Staff recover a stuck driverless truck with a hand control on a cable. It needs a place to hang on the truck's side, where it can be lifted straight up with one hand and won't fall out on a sill.

The control weighs 0.28 kg. Its head is 62 mm deep, away from the wall, and 56 mm wide. Below it, the body is 37 × 41 mm and hangs 95 mm down, with rounded corners and the cable at its lower end. The cable is 6 mm thick, and its other end has a 24 mm plug that goes into a socket on the truck. The buttons face away from the wall.

The wall is upright, painted steel, with two M5 threads side by side, 40 mm apart and 32 mm below the level where the head shall sit. Somebody will lean on the holder, so allow 100 N down on its outer edge. 100 a year, indoors.

A closed hole under the head holds the control on all sides, and lets it go only upward. So I need a shelf with a hole and a way to the wall: one strip of 3 mm S235, laser cut and bent once.

The shelf is 64 mm wide and reaches 72 mm out. Its hole is 38 × 42 mm, half a millimetre clear of the body all round, with 9 mm corners. Centred 40 mm out, it leaves 9 mm between head and wall. That is too narrow for most fingers, so the hand grips the head by its free sides, 56 mm apart. The cable's 24 mm plug goes down through the hole before it is plugged in. The cable then stays in the hole and slides through it when the control is lifted out, so its length must allow for that way round. The back leg hangs 44 mm down, with two 5.5 mm holes 32 mm below the seat. The screw heads stay about 16 mm behind the control.

The weakest place is beside the hole, where two strips of 11 mm remain. Near the hole's inner corners, with the edges broken, 100 N × 44 mm / 32.5 mm³ = 135 MPa, a little over half of yield.

Left square, the shelf's two outer corners would stick out sharp, 72 mm from the wall, just where people lean, so they are rounded to 8 mm. All edges are broken by 0.5 mm, those of the hole also for the sake of the cable, which slides over them.

The model, in CadQuery:

```python
"""Pendant holder."""

import cadquery as cq

HOLDER_W = 64
HOLDER_T = 3
HOLDER_OUT = 72
PENDANT_OUT = 40
HOLDER_SCREWS = [(y, -32) for y in (-20, 20)]
HOLDER_CORNER_R = 8
HOLDER_EDGE = 0.5  # all edges are broken
CLEAR = {3: 3.4, 4: 4.5, 5: 5.5, 6: 6.6, 8: 9, 10: 11, 12: 13, 16: 17.5}

holder = (
    cq.Workplane("XZ")
    .moveTo(HOLDER_OUT, 0)
    .lineTo(2 * HOLDER_T, 0)
    .tangentArcPoint((0, -2 * HOLDER_T), relative=False)
    .lineTo(0, -44)
    .lineTo(HOLDER_T, -44)
    .lineTo(HOLDER_T, -2 * HOLDER_T)
    .tangentArcPoint((2 * HOLDER_T, -HOLDER_T), relative=False)
    .lineTo(HOLDER_OUT, -HOLDER_T)
    .close()
    .extrude(HOLDER_W / 2, both=True)
    .edges("|Z and >X")
    .fillet(HOLDER_CORNER_R)  # people lean here
)

window = (
    cq.Workplane("XY", origin=(PENDANT_OUT, 0, 0))
    .rect(38, 42)
    .extrude(-HOLDER_T)
    .edges("|Z")
    .fillet(9)
)
screw_holes = (
    cq.Workplane("YZ")
    .pushPoints(HOLDER_SCREWS)
    .circle(CLEAR[5] / 2)
    .extrude(HOLDER_T)
)
holder = holder.cut(window).cut(screw_holes)

# From the arcs, the chamfers run on along the straight edges; only the leg's lower end has no arc
result = holder.edges("%CIRCLE or <Z").chamfer(HOLDER_EDGE)
```
